Design the springy core of a wrapping robot's bumper, a rubber hoop that folds when the machine runs into someone. 1,500 a year. Datum: centre of the nose's arc; heights from the floor.

- The rubber shell is bonded to its outside. The shell's inner skin has a radius of 373 mm round the nose, then runs back in straight flanks that close in by 4° each. Its upright part is free from 20 to 112 mm high.
- The flanks are screwed to a beam 431 mm behind the datum, with two M6 screws a side, 64 mm apart and 80 mm high.
- Two covers are held by M6 screws 72 mm high, 4° and 22° ahead of the line straight across.
- The nose must fold in by 320 mm at no more than 400 N, shell included, and spring back.

Folding by 320 mm and coming back calls for a thin strip of spring steel. Treated as a ring of 372 mm radius, a strip 80 × 1.2 mm has a rate of about 0.31 N/mm, or 100 N at full fold. But the flanks are held: clamped at the beam's front screws, 400 mm behind the datum, the same strip starts at about 1.07 N/mm. It softens as the flanks bow out: for a push at the middle of the nose, large-deflection bending gives about 6.9 EI/R² at 320 mm. With EI = 2.37 million N mm² and R = 372 mm that is about 120 N, which leaves some 280 N to the rubber. The shell's own share is not worked out. So the 400 N is not yet shown to be met, and the force of the whole hoop, shell included, must be measured at full fold before the strip is ordered. The rate goes with the cube of the thickness, so 2 mm would push 4.6 times as hard and use up the limit alone. If the hoop proves too stiff, 1 mm would bring the steel's share down to about 70 N. That saves only some 50 N; for more, the shell must be made thinner or softer.

Bending it from 372 to a 90 mm radius adds about 1,040 MPa, which suits hardened strip. How tightly it really folds must be tested.

The strip is laser-cut with its eight 6.6 mm holes and then rolled round the nose. It stands from 30 to 110 mm high, inside the shell's upright part. The flanks end 475 mm behind the datum, past the beam's screws. The cut edges of its outline are broken by 0.3 mm; the holes' rims are drawn as cut.

The part in build123d (millimetres):

```python
"""Bumper band."""

import math
from build123d import *

UP = (0, 0, 1)
BACK = (1, 0, 0)
BOTH = (-1, 1)
CUT = Mode.SUBTRACT
CLEAR = {3: 3.4, 4: 4.5, 5: 5.5, 6: 6.6, 8: 9, 10: 11, 12: 13.5}  # ISO 273 clearance holes
EDGE_BREAK = 0.3  # on the cut edges of sheets and tubes that are too large to tumble


def sin(a):
    return math.sin(math.radians(a))


def cos(a):
    return math.cos(math.radians(a))


def tan(a):
    return math.tan(math.radians(a))


def polar(centre, r, a):
    return (centre[0] + r * cos(a), centre[1] + r * sin(a))


BUMPER_X = -840
BUMPER_R = 377
BUMPER_TAPER = 4
BUMPER_WALL = 4
BAND_Z, BAND_T, BAND_FLANK, BAND_SCREWS = (30, 110), 1.2, 450, 32
CAP_SCREWS, CAP_SCREW_Z = (4, 22), 72  # degrees round the nose
CHASSIS_FRONT = -330
WALL_T = 6
BEAM = (30, 70, 2)
LINK = (40, 60, 2)
BUMPER_TRAVEL = 9
GUIDE_Z = 80
GUIDE_X = CHASSIS_FRONT - WALL_T
LINK_X = GUIDE_X - BUMPER_TRAVEL - LINK[0] / 2
BEAM_X = LINK_X - BUMPER_TRAVEL - (LINK[0] + BEAM[0]) / 2


def at(x, y, z, way=UP, x_dir=None):
    """A place whose z axis points along way."""
    return Plane((x, y, z), x_dir=x_dir, z_dir=way).location


def along_z(sketch, z0, z1, mode=Mode.ADD):
    """Extrudes a sketch drawn in (x, y)."""
    extrude(Plane.XY.offset(z0) * sketch, amount=z1 - z0, dir=UP, mode=mode)


def places(spots, way):
    return [s if isinstance(s, Location) else at(*(*s, 0)[:3], way) for s in spots]


def holes(spots, d, way=UP, reach=15):
    """Holes that run reach to either side of the spots."""
    with Locations(*places(spots, way)):
        Cylinder(d / 2, 2 * reach, mode=CUT)


def break_edges(sheet, t, size):
    """Breaks the cut edges of a sheet t thick, along its outline and windows. Size 0 leaves them as the laser cuts them."""
    if size:
        sides = {}
        for face in sheet.faces():
            for edge in face.edges():
                sides.setdefault(edge, []).append(face.normal_at(edge @ 0.5))
        chamfer([edge for edge, normals in sides.items() if not edge.is_closed and abs(edge.length - t) > 0.01 and normals[0].dot(normals[-1]) < 0.5], size)


BAND_R = BUMPER_R - BUMPER_WALL - BAND_T
BEAM_HALF = (BAND_R - WALL_T) / cos(BUMPER_TAPER) - (BEAM_X - BUMPER_X) * tan(BUMPER_TAPER)
BEAM_ENDS = [at(BEAM_X, s * BEAM_HALF, GUIDE_Z, (sin(BUMPER_TAPER), s * cos(BUMPER_TAPER), 0), (cos(BUMPER_TAPER), -s * sin(BUMPER_TAPER), 0)) for s in BOTH]
BAND_SEATS = [end * Pos(s * BAND_SCREWS, 0, WALL_T + BAND_T) for end in BEAM_ENDS for s in BOTH]


def u_shape(centre, r, rear, taper=0):
    """An arc toward -x with straight sides back to rear, which close in by taper."""
    x, y = polar((centre, 0), r, 90 - taper)
    end = y - (rear - x) * tan(taper)
    with BuildSketch() as shape:
        with BuildLine():
            ThreePointArc((x, y), (centre - r, 0), (x, -y))
            Polyline((x, -y), (rear, -end), (rear, end), (x, y))
        make_face()
    return shape.sketch


def cap_screws(s):
    """On the bumper's outer skin, about the centre of its nose; s is -1 on the left."""
    return [Rot(0, 0, s * (90 + a)) * at(BUMPER_R, 0, CAP_SCREW_Z, BACK) for a in CAP_SCREWS]


def band_screws():
    """About the centre of the nose: the caps' screws, and those that hold the band on its beam."""
    return cap_screws(-1) + cap_screws(1) + [Pos(-BUMPER_X, 0) * p for p in BAND_SEATS]


edge = EDGE_BREAK

with BuildPart() as band:
    along_z(u_shape(0, BAND_R + BAND_T, BAND_R * sin(BUMPER_TAPER) + BAND_FLANK * cos(BUMPER_TAPER), BUMPER_TAPER), *BAND_Z)
    along_z(u_shape(0, BAND_R, 600, BUMPER_TAPER), *BAND_Z, CUT)
    holes(band_screws(), CLEAR[6])
    break_edges(band, BAND_T, edge)

result = band.part
```
